The end cap is the rear shell of a hand-held dental air motor. It joins the hose connector to the housing and carries the control ring. Heights run forward from its rear face; angles are seen from the front.

- Connector: head 15.04 mm across, at 0.8 to 4.9 mm, pressed in from the front; 14.1 mm behind that. The hose pulls it back with 50 N.
- Control ring: bore 18.3 mm, at 8.5 to 18.3 mm, sealed by two O-rings (bore 16.5, cord 1 mm).
- Ring screw: 1.9 mm point at 13.9 mm, reaching inward to radius 4.7 mm. It swings 70° each side of 270° and must stop there against 0.8 N m.
- Housing: internal thread M18 × 0.5, at 18.4 to 21.7 mm.
- Valve plate: 15 mm spigot from 17.4 mm; its shoulder rests on the cap at 21.9 mm.
- Key pin: 1.5 mm, radius 7.3 mm, 0°, from 18.7 mm forward.
- Side load: 100 N at 79 mm.
- Steam at 135 °C; at most 24 mm across; 5,000 a year.

The cap is part of a hand-held shell and should be light, so I make it of aluminium 6061-T6, turned and anodised. A 14.2 mm lip behind the connector's head takes the hose's pull, so the press fit needn't.

The ring turns on an 18.2 mm land. O-ring grooves 16.5 mm across leave 0.9 mm for the 1 mm cord: 10 % squeeze, enough to seal and still turn. They lie on either side of the screw's slot.

A 25 mm saw cuts that slot, 3 mm wide. Its curved ends touch the screw first at the sleeve's outside, close to the ring, so the screw is hardly bent.

The slot leaves about 207° of wall, the weakest section: 100 N × 66.7 mm / 69 mm³ = 97 MPa, well below yield.

The front carries 2.7 mm of M18 × 0.5 thread, with a relief at its rear end, and a 1.6 mm notch for the key pin.

The part in FreeCAD (millimetres):

```python
"""End cap."""

import math
import FreeCAD as App
import Part
from FreeCAD import Vector

CONNECTOR_Z = 7.6
CAP_Z = 17.2
RING_Z = 25.6
HOUSING_Z = 35.6
EDGE = 0.2
HEAD_D = 15
HEAD_FROM = 10.4
HEAD_TO = 14.5
SEAL_W = 1.3
BARREL_D = 21
COLLAR_ARC = 40
COLLAR_ROUND = 0.6
SLEEVE_D = 18
SLEEVE_THREAD = 2.7
RELIEF_D = 17.3
RELIEF_W = 0.8
CAVITY_D = 15.2
CAP_LIP_D = 14.2
LAND_D = 18.2
LAND_L = 9.7
RING_SEAL, RING_SEAL_ZS = (16.5, 1), (27.8, 34)                 # squeezed 10 %: the ring turns with about 0.1 N m
RING_SWING = 70
SCREW_Z = 31.1
POINT_D = 1.9
SLOT_W, SLOT_SAW_D, SLOT_TANGENT = 3, 25, 8                     # stop slot in the cap
VALVE_FACE_Z = 34.6
PLATE_L = 7.7
PIN_FLOAT = 0.4
KEY_L = 6
KEY_W = 1.6
KEY_R = 7.3
COLLAR_L = RING_Z - CAP_Z
CAP_L = HOUSING_Z - CAP_Z + RELIEF_W + SLEEVE_THREAD
KEY_Z = VALVE_FACE_Z + PLATE_L - KEY_L - PIN_FLOAT
KEY_NOTCH_L = CAP_Z + CAP_L - KEY_Z


def polar(r, angle):
    return Vector(r * math.cos(math.radians(angle)), r * math.sin(math.radians(angle)), 0)


def barrel(arc, z):
    """Diameter of the ring or collar at z from their seam."""
    return BARREL_D - 2 * (arc - math.sqrt(arc ** 2 - z ** 2))


def bulge(start, end, radius):
    """Arc in the XZ plane from start up to end, bulging outwards."""
    chord = end - start
    sagitta = radius - math.sqrt(radius ** 2 - chord.Length ** 2 / 4)
    outwards = Vector(chord.z, 0, -chord.x).normalize()
    return Part.Arc(start, (start + end) * 0.5 + outwards * sagitta, end).toShape()


def groove(root, z, width):
    base = Vector(0, 0, z - width / 2)
    return Part.makeCylinder(BARREL_D / 2, width, base).cut(Part.makeCylinder(root / 2, width, base))


COLLAR_END = barrel(COLLAR_ARC, COLLAR_L - COLLAR_ROUND)
CAP_RELIEF_W = CAP_L - SLEEVE_THREAD - COLLAR_L - LAND_L
CAP_SEAT = HEAD_FROM + CONNECTOR_Z - CAP_Z, HEAD_TO + CONNECTOR_Z - CAP_Z
CAP_GROOVES = [*[(RING_SEAL[0], z - CAP_Z, SEAL_W) for z in RING_SEAL_ZS],
               (RELIEF_D, COLLAR_L + LAND_L + CAP_RELIEF_W / 2, CAP_RELIEF_W)]
SLOT_ACROSS = (math.sqrt(SLOT_SAW_D ** 2 / 4 - (math.sqrt(LAND_D ** 2 - POINT_D ** 2) / 2 - SLOT_TANGENT) ** 2)
               - POINT_D / 2)
SLOT_CENTRE = polar(SLOT_TANGENT, RING_SWING - 90) + polar(SLOT_ACROSS, RING_SWING - 180)

# collar
lip = Vector(CAP_LIP_D / 2, 0, 0)
round_from = Vector(COLLAR_END / 2 - COLLAR_ROUND, 0, 0)
round_to = Vector(COLLAR_END / 2, 0, COLLAR_ROUND)
collar_top = Vector(BARREL_D / 2, 0, COLLAR_L - 0.1)
edges = [
    Part.LineSegment(lip, round_from).toShape(),
    bulge(round_from, round_to, 1.2 * COLLAR_ROUND),
    bulge(round_to, collar_top, COLLAR_ARC),
]
edges += Part.makePolygon([
    collar_top,
    Vector(BARREL_D / 2 - 0.1, 0, COLLAR_L),
    # sleeve
    Vector(LAND_D / 2, 0, COLLAR_L),
    Vector(LAND_D / 2, 0, COLLAR_L + LAND_L - EDGE),
    Vector(SLEEVE_D / 2, 0, COLLAR_L + LAND_L),
    Vector(SLEEVE_D / 2, 0, CAP_L - 0.35),
    Vector(RELIEF_D / 2, 0, CAP_L),
    # bore
    Vector(CAVITY_D / 2, 0, CAP_L),
    Vector(CAVITY_D / 2, 0, CAP_SEAT[1] + 0.4),
    Vector(HEAD_D / 2, 0, CAP_SEAT[1]),
    Vector(HEAD_D / 2, 0, CAP_SEAT[0]),
    Vector(CAP_LIP_D / 2, 0, CAP_SEAT[0]),
    lip,
]).Edges
cap = Part.Face(Part.Wire(edges)).revolve(Vector(0, 0, 0), Vector(0, 0, 1), 360)

for sizes in CAP_GROOVES:
    cap = cap.cut(groove(*sizes))

slot_x, slot_r = abs(SLOT_CENTRE.x), SLOT_SAW_D / 2
slot_wire = Part.Wire([
    Part.LineSegment(Vector(-slot_x, -slot_r, 0), Vector(slot_x, -slot_r, 0)).toShape(),
    Part.Arc(Vector(slot_x, -slot_r, 0), Vector(slot_x + slot_r, 0, 0), Vector(slot_x, slot_r, 0)).toShape(),
    Part.LineSegment(Vector(slot_x, slot_r, 0), Vector(-slot_x, slot_r, 0)).toShape(),
    Part.Arc(Vector(-slot_x, slot_r, 0), Vector(-slot_x - slot_r, 0, 0), Vector(-slot_x, -slot_r, 0)).toShape(),
])
slot = Part.Face(slot_wire).extrude(Vector(0, 0, SLOT_W))
slot.translate(Vector(0, SLOT_CENTRE.y, SCREW_Z - CAP_Z - SLOT_W / 2))
cap = cap.cut(slot)

key_notch = Part.makeCylinder(KEY_W / 2, KEY_NOTCH_L, Vector(KEY_R, 0, CAP_L - KEY_NOTCH_L))
cap = cap.cut(key_notch)

result = cap
Part.show(result)
```
